At the tip of a drone's spray lance sits a small hollow head, split along the lance's vertical middle plane. The right half carries the nozzle's servo; this is the left one. Sizes are in mm from the lance tube's front end, on its axis.

- The right half's edge runs from 14 behind to 62 ahead (57 at the bottom), and from 24.5 above to 16.5 below. Its corners have a radius of 11 and its wall is 1.6.
- The tube is 17 in diameter, with a 2.2 mm hole in its left side, 11 behind its end. The hole sets the head's angle.
- A camera and a range sensor, each 10 in diameter × 9, look forward. Their fronts are centred 60.5 ahead and 11 up, and 58.7 ahead and 2.5 down. Both halves share them.
- Three 2.2 × 9.5 tapping screws come through 6.6 mm posts in the right half and reach 6.5 past the seam. They sit 43 ahead and 18 up, 3 behind and 17 up, and 42 ahead and 9 down.
- Leads from the tube pass to the sensors and the right half.
- Hard landings twist the head on the tube with 0.6 N·m.
- It is in the spray; 150 a year.

Tube, camera and range sensor lie on the seam, so each half forms half of each of their seats. The left one is a shell 16 mm deep with a 1.6 mm wall.

Half of a 20 mm collar holds the last 22 mm of the tube in glue. The twist is 0.6 N·m / 8.5 mm = 71 N over some 590 mm², or 0.12 MPa, so the bond carries it. A 2 mm peg enters the tube's hole and only sets the angle.

Two half pockets take camera and range sensor, each closed behind except for a 5 mm cable hole.

Against spray, a lip 1 mm thick and 2.5 mm high reaches into the right half with 0.15 mm of play, and the seam is filled with sealant. The lip stops at the collar and the sensor seats, where flat faces only 1.2 to 1.6 mm wide meet and the sealant alone keeps the spray out. Three posts with 1.7 mm holes take tapping screws.

The lip's root overhangs the hollow by about 1 mm, an undercut that sintered PA12 allows and a simple two-part mould would not.

The part in CadQuery (millimetres):

```python
"""Left head half. The lance tube's front end, on its axis, lies at x = -921, y = 0, z = -13; -x is ahead, -y left and z up."""

import cadquery as cq

BOND = 0.1  # glue gap on a diameter
PILOT = {2.2: 1.7, 2.9: 2.3}  # holes for tapping screws
LANCE_Z, LANCE_D, LANCE_BORE = -13, 17, 15
FRONT_TUBE = (-921, -393.2)
HEAD_LUG, HEAD_LUG_X = 2, -910
HEAD_OUTLINE, HEAD_HALF, HEAD_R, HEAD_WALL = [(-983, 11.5), (-907, 11.5), (-907, -29.5), (-978, -29.5)], 16, 11, 1.6
HEAD_SCREWS = [(-964, 5), (-918, 4), (-963, -22)]
HEAD_EYES = [(-981.5, -2), (-979.7, -15.5)]  # camera and range sensor
EYE = (10, 9)
HEAD_LIP = (1, 2.5)
HEAD_PLAY = 0.15
HEAD_COLLAR = (20, -899)


def block(x, y, z):
    """A box between two limits on each axis."""
    return cq.Workplane(origin=(x[0], y[0], z[0])).box(x[1] - x[0], y[1] - y[0], z[1] - z[0], centered=False)


def along_x(d, x0, x1, z):
    """A cylinder from x0 to x1 in the parting plane."""
    return cq.Workplane("YZ", origin=(x0, 0, z)).circle(d / 2).extrude(x1 - x0)


def head_side(inset, depth, both=False):
    """The head's side view, extruded to the left from the parting plane."""
    side = cq.Workplane("XZ").polyline(HEAD_OUTLINE).close()
    if inset:
        side = side.offset2D(-inset)
    return side.extrude(depth, both=both).edges("|Y").fillet(HEAD_R - inset)


def head_body(inset):
    return head_side(inset, HEAD_HALF - inset).faces("<Y").edges().fillet(6 - inset)


def head_lip():
    """It stands on the left half and laps inside the right one, between the flat lands of the sensors' seats and the collar."""
    (thick, high), outer = HEAD_LIP, HEAD_WALL + HEAD_PLAY
    (_, upper), (eye_x, lower) = HEAD_EYES
    eye, collar = EYE[0] / 2 + 1.3 + HEAD_PLAY, HEAD_COLLAR[0] / 2 + HEAD_PLAY
    return (
        head_side(HEAD_WALL / 2, HEAD_WALL)
        .union(head_side(outer, -high))
        .cut(head_side(outer + thick, high, both=True))
        .cut(block((HEAD_OUTLINE[0][0], eye_x + EYE[1] + 1.5), (-high, high), (lower - eye, upper + eye)))
        .cut(block((FRONT_TUBE[0] - 2, HEAD_COLLAR[1]), (-high, high), (LANCE_Z - collar, LANCE_Z + collar)))
    )


collar, mouth = HEAD_COLLAR
half = head_body(0).cut(head_body(HEAD_WALL))

# lance collar, with the lug that locks the tube
half = (
    half.union(along_x(collar, FRONT_TUBE[0] - 1.5, mouth, LANCE_Z))
    .cut(along_x(LANCE_D + 2 * BOND, FRONT_TUBE[0], mouth, LANCE_Z))
    .cut(along_x(LANCE_BORE - 1, FRONT_TUBE[0] - 2, FRONT_TUBE[0], LANCE_Z))
)
lug = (
    cq.Workplane("XZ", origin=(HEAD_LUG_X, -LANCE_BORE / 2, LANCE_Z))
    .circle(HEAD_LUG / 2)
    .extrude(LANCE_D / 2 + 1 - LANCE_BORE / 2)
)
half = half.union(lug)

# sensor seats
for x, z in HEAD_EYES:
    half = (
        half.union(along_x(EYE[0] + 2.6, x + 1.3, x + EYE[1] + 1.2, z))
        .cut(along_x(EYE[0] + 0.2, x - 2, x + EYE[1], z))
        .cut(along_x(5, x, x + EYE[1] + 2, z))
    )

# screw posts
posts = cq.Workplane("XZ").pushPoints(HEAD_SCREWS).circle(6.6 / 2).extrude(HEAD_HALF - 1.3)
pilots = cq.Workplane("XZ").pushPoints(HEAD_SCREWS).circle(PILOT[2.2] / 2).extrude(9)
half = half.union(posts).cut(pilots)

# parting plane and lip
half = half.cut(block((-1000, -880), (0, HEAD_HALF), (-40, 20)))
result = half.union(head_lip())
```
